A drone's motor pod has a flat cover underneath, and rain must stay out of the electronics. You are designing the seal between them.

With x outward from the motor's axis, the rim's outline runs through (−56, ±21), (−30, ±34), (30, ±34) and (60, ±22), with 10 mm corner radii except at the two rear corners. The pod's wall is 2.5 mm thick; at the rear it is solid from −56 to −46.

Eight screws sit at (−51, ±17), (−27, ±29), (27, ±29) and (54, ±18), in 9 mm bosses. Round each, a 5.4 mm stop on the cover holds the gap at 1.0 mm. The cover is thin plastic, and its screws take only 0.15 N m, so the seal must be soft. Owners open it for repairs. 900 a year.

With so little screw force the seal has to yield easily, so I use closed-cell foam, 1.5 mm thick. The stops squeeze it to 1.0 mm, by a third.

The outside follows the pod. The land is 4 mm wide along the sides, wider than the 2.5 mm wall, so a slightly shifted gasket still covers the rim. At the rear it covers the full 10 mm.

Each screw has a 5.8 mm hole, which clears the stop by 0.2 mm all round; foam trapped under a stop would spoil the gap. The land swells round the holes and is still about 2.1 mm wide at its narrowest, toward the outer edge. It is one closed ring, laser-cut from sheet, with no joint to leak and no die to buy.

CAD program (build123d, mm):

```python
"""Pod gasket."""

from build123d import *

GASKET_T = 1.5
GASKET_PLAY = 0.4
COVER_STOP = 5.4
POD_PLAN = ((-56, 21), (-30, 34), (30, 34), (60, 22))
POD_CORNER = 10
POD_BULKHEAD = -46
COVER_SCREWS = [(x, s * y) for x, y in ((-51, 17), (-27, 29), (27, 29), (54, 18)) for s in (-1, 1)]  # one at each corner, so that the gasket is squeezed all round


def mirrored(points):
    """A whole outline from its half on the +y side."""
    return [(x, -y) for x, y in points] + list(points)[::-1]


def pod_outline():
    with BuildSketch() as plan:
        Polygon(*mirrored(POD_PLAN), align=None)
        fillet([v for v in plan.vertices() if v.X > POD_PLAN[0][0]], POD_CORNER)
    return plan.sketch


def pod_pocket(wall, boss, radius):
    """The room inside the pod's wall, round the bosses of the cover screws."""
    with BuildSketch() as room:
        add(pod_outline())
        offset(amount=-wall)
        split(bisect_by=Plane.YZ.offset(POD_BULKHEAD))
        with Locations(*COVER_SCREWS):
            Circle(boss / 2, mode=Mode.SUBTRACT)
        offset(amount=-radius)
        offset(amount=radius)
    return room.sketch


with BuildPart() as gasket:
    with BuildSketch():
        add(pod_outline())
        add(pod_pocket(4, 11, 5), mode=Mode.SUBTRACT)
        with Locations(*COVER_SCREWS):
            Circle((COVER_STOP + GASKET_PLAY) / 2, mode=Mode.SUBTRACT)
    extrude(amount=GASKET_T)

result = gasket.part
```
